This is the foot of an air-driven toggle clamp that presses a vacuum furnace's door shut; the clamp must come off its bracket as a unit. Measured outward from the furnace's axis, the bracket ends at 712 mm and has M8 threads at 588 and 690 mm, 37 mm to each side of the clamp's middle, for screws with 13 mm heads. The foot carries two upright cheeks, 9.5 mm thick and 34 mm apart, from 604 to 752 mm, and behind them the cylinder's end plate, 81 mm wide, up to 765 mm. The door pushes back on the clamp's arm at 502 mm with up to 1.2 kN, and 36 feet are made a year.

The foot turns cheeks and end plate into one unit that four screws release. It is a rectangle of 9.5 mm S235 plate, cut and drilled, because the uprights are welded to it.

The width of 92 mm follows from the screws. Their heads clear the cheeks by 4 mm, and 4.5 mm of plate remains outside each hole. The end plate then has 5.5 mm beside it at each end for its weld. The length runs from 571 mm, 17 mm inside the first screws, to the back of the end plate at 765 mm.

The door's push tries to lift the inner end, with the foot tipping about the bracket's end. The two inner screws together hold 1,200 × 210 / 124 = 2.0 kN. They sit 16 mm from the cheeks, so the plate there sees 2,030 × 16 / 1,390 mm³ = 23 MPa.

The holes are 9 mm, which lets the clamp shift by 0.5 mm each way before it is tightened.

The model, in build123d:

```python
"""Clamp base."""

from build123d import *

T10 = 9.53
BASE_FROM, BASE_TO, BASE_W = 571, 765, 92
BASE_BOLTS = [(x, y) for x in (588, 690) for y in (-37, 37)]
CUT = Mode.SUBTRACT
LOW = (Align.CENTER, Align.CENTER, Align.MIN)


def block(x0, x1, y0, y1, z0, z1, mode=Mode.ADD, r=0):
    with BuildSketch(Plane.XY.offset(z0)) as outline:
        with Locations(((x0 + x1) / 2, (y0 + y1) / 2)):
            RectangleRounded(abs(x1 - x0), abs(y1 - y0), r) if r else Rectangle(abs(x1 - x0), abs(y1 - y0))
    extrude(outline.sketch, z1 - z0, mode=mode)


def peg(d, length, *places, mode=Mode.ADD):
    with Locations(*places):
        Cylinder(d / 2, length, align=LOW, mode=mode)


def holes(d, z0, z1, at=((0, 0),)):
    peg(d, z1 - z0, *[Pos(x, y, z0) for x, y in at], mode=CUT)


with BuildPart() as base:
    block(BASE_FROM, BASE_TO, -BASE_W / 2, BASE_W / 2, 0, T10, r=3)
    holes(9, 0, T10, BASE_BOLTS)

result = base.part
```
